A 4.5 kg battery pack stands in a shallow tray between two chassis rails, and something has to hold it down when the vehicle jolts over a sill. Allow 2 g upward, about 90 N.

Take the rails' top faces and the middle between them as datum. The pack is 130 mm wide, may sit 1 mm off to either side, and its top is 112.5 mm above the rails. Each rail has an M5 thread, 80 mm from the middle. Sheet-metal walls rise beside the rails, 89.5 mm from the middle. A foam pad, 8 mm thick and 110 mm long, goes on top of the pack and should be squeezed by about a third. The pack's handle pockets start 43 mm fore and aft of the screws' line.

Mechanics will take it off to change packs. 300 a year.

One bent strip does it: mild steel, 1.52 mm thick and 30 mm wide, laser-cut, folded four times into a hat and zinc-plated. At 30 mm it stays well clear of the handle pockets.

Inside it is 132 mm wide, so the pack fits wherever it sits in its play. The inside height of 118 mm leaves 5.5 mm over the pack, which squeezes the 8 mm pad by 2.5 mm. The pack is then held without rattling, and its height may vary a little.

A 90 N jolt comes through the pad, so it is spread over the middle 110 mm of the top. Taken as a beam on two supports, the top sees 45 × (132 / 2 − 110 / 4) = 1730 N mm, or 1.7 N m. On a section modulus of 11.6 mm³ that is about 150 N/mm², against a yield of 235.

The feet end 88 mm from the middle, 1.5 mm short of the walls. Each has one 5.5 mm hole, so two screws free the strap.

The model, in CadQuery:

```python
"""Battery strap."""

import cadquery as cq

SHEET = 1.52
PLATE = 3.04
TUBE = 19.05
CLEAR = {2.5: 2.9, 3: 3.4, 4: 4.5, 5: 5.5, 6: 6.6}  # ISO 273 medium
CASTER_H = 68
BRIDGE_TOP = CASTER_H + PLATE
BASE_TOP = BRIDGE_TOP - TUBE
RAIL_X = 80
BATTERY_W = 130
BATTERY_H = 130
BATTERY_PLAY = 1
BATTERY_Z = BASE_TOP + SHEET
STRAP_W = 30
STRAP_FOOT = 88
STRAP_GAP = 5.5
STRAP_H = BATTERY_Z + BATTERY_H + STRAP_GAP - BRIDGE_TOP


def top_hat(span, height, reach, thickness, width):
    """A hat strip of these inside sizes whose feet lie on z = 0 and end at +-reach."""
    inside, outside = span / 2, span / 2 + thickness
    top = height + thickness
    hat = (
        cq.Workplane("XZ")
        .polyline([
            (-reach, 0), (-inside, 0), (-inside, height), (inside, height), (inside, 0), (reach, 0),
            (reach, thickness), (outside, thickness), (outside, top),
            (-outside, top), (-outside, thickness), (-reach, thickness),
        ])
        .close()
        .extrude(width / 2, both=True)
    )
    for side in (-1, 1):
        for x, z, radius in [
            (inside, 0, 2 * thickness),
            (outside, thickness, thickness),
            (inside, height, thickness),
            (outside, top, 2 * thickness),
        ]:
            hat = hat.edges(cq.selectors.NearestToPointSelector((side * x, 0, z))).fillet(radius)
    return hat


strap = (
    top_hat(BATTERY_W + 2 * BATTERY_PLAY, STRAP_H, STRAP_FOOT, SHEET, STRAP_W)
    .copyWorkplane(cq.Workplane("XY", origin=(0, 0, SHEET)))
    .rarray(2 * RAIL_X, 1, 2, 1)
    .hole(CLEAR[5])
)

result = strap
```
